Two identical fingers, facing each other, make up a small robot hand. Each hangs on two parallel arms, so that it moves without turning. Design one.

Datum: the front pivot; x toward the fingertip, y away from the object.

- Pivots: at (0, 0) and (-13, 18). Shoulder screws with M3 threads, 5 mm long, enter from one side, square to the x-y plane.
- Gripping plate: 46 long, 30 wide, 1.9 thick, with a 3 mm rubber pad. The pad's surface lies at y = -9, its front end at x = 55. Two M2.5 screws, 24 apart, hold the plate on its middle line and reach 4.1 mm into the finger.

Load: 11 to 27 N on the pad, from nearly shut to fully open, plus a 0.5 kg object. Every gram loads the arm's elbow. Indoors. 80 a year.

Plate and pad take up 4.9 mm, so the finger's seat lies at y = -4.1 and runs straight to the tip at x = 55. Behind it the outline rises to the second pivot and tapers toward the tip, 9 mm high there, to save mass.

Stress doesn't settle the thickness: 27 N at 32 mm give under 1 N m. The side screws do. They go into the cut edge, so 12.7 mm plate is used; it leaves 5 mm of metal on each side of an M2.5 thread and a broad seat for the 30 mm plate.

The threads are 5.5 mm deep, with a drilled tip that ends about 2.5 mm short of the back at the front screw. Both pivot holes are tapped M3 right through, so the same finger works above or below when turned over.

6061-T6 threads well and is light. The outline is laser-cut; then the threads are drilled and tapped.

The model, in FreeCAD:

```python
"""Finger."""

import FreeCAD as App
import Part
from FreeCAD import Vector
from math import radians, tan

SKIN = 1.9
PITCH = {2: 0.4, 2.5: 0.45, 3: 0.5, 4: 0.7, 5: 0.8, 6: 1, 8: 1.25}
GEAR_MODULE = 2
GEAR_TEETH = 19
SECTOR_PIVOT = (50, GEAR_MODULE * GEAR_TEETH / 2)
LINK_PIVOT = (37, 37)
PAD_IN, FINGER_T, FINGER_TIP, FINGER_PAD = 9, 12.7, 55, (46, 30, 3)  # the tips pass the middle of the widest jar
JAW_SCREWS = 24


def pair(size, middle=0):
    return (middle - size / 2, middle + size / 2)


FINGER_LINK = (LINK_PIVOT[0] - SECTOR_PIVOT[0], LINK_PIVOT[1] - SECTOR_PIVOT[1])  # from the finger's first pivot to its second


def tap_drill(m):
    return round(m - PITCH[m] + 0.001, 2 if m < 3 else 1)


def tapped(place, way, m, depth):
    """A blind thread, drilled three pitches deeper."""
    core, floor = tap_drill(m) / 2, depth + 3 * PITCH[m]
    thread = Part.makeCylinder(m / 2, depth, place, way)
    drill = Part.makeCylinder(core, floor, place, way)
    tip = Part.makeCone(core, 0, core * tan(radians(31)), place + way * floor, way)
    return thread.fuse(drill).fuse(tip)


def make_finger():
    face, (x, y) = FINGER_PAD[2] + SKIN - PAD_IN, FINGER_LINK
    plan = [(-5, face), (FINGER_TIP, face), (FINGER_TIP, face + 9), (8, 9), (x + 1, y + 7), (x - 7, y + 1)]
    wire = Part.makePolygon([Vector(px, py, 0) for px, py in plan + plan[:1]])
    finger = Part.Face(wire).extrude(Vector(0, 0, FINGER_T))
    for corner, r in {plan[0]: 4, plan[2]: 3, plan[3]: 12, plan[4]: 4, plan[5]: 4}.items():
        middle = Vector(corner[0], corner[1], FINGER_T / 2)
        finger = finger.makeFillet(r, [e for e in finger.Edges if e.CenterOfMass.distanceToPoint(middle) < 0.001])
    for px, py in [(0, 0), FINGER_LINK]:
        finger = finger.cut(Part.makeCylinder(3 / 2, FINGER_T, Vector(px, py, 0)))
    for px in pair(JAW_SCREWS, FINGER_TIP - FINGER_PAD[0] / 2):
        finger = finger.cut(tapped(Vector(px, face, FINGER_T / 2), Vector(0, 1, 0), 2.5, 5.5))
    return finger


result = make_finger()
Part.show(result)
```
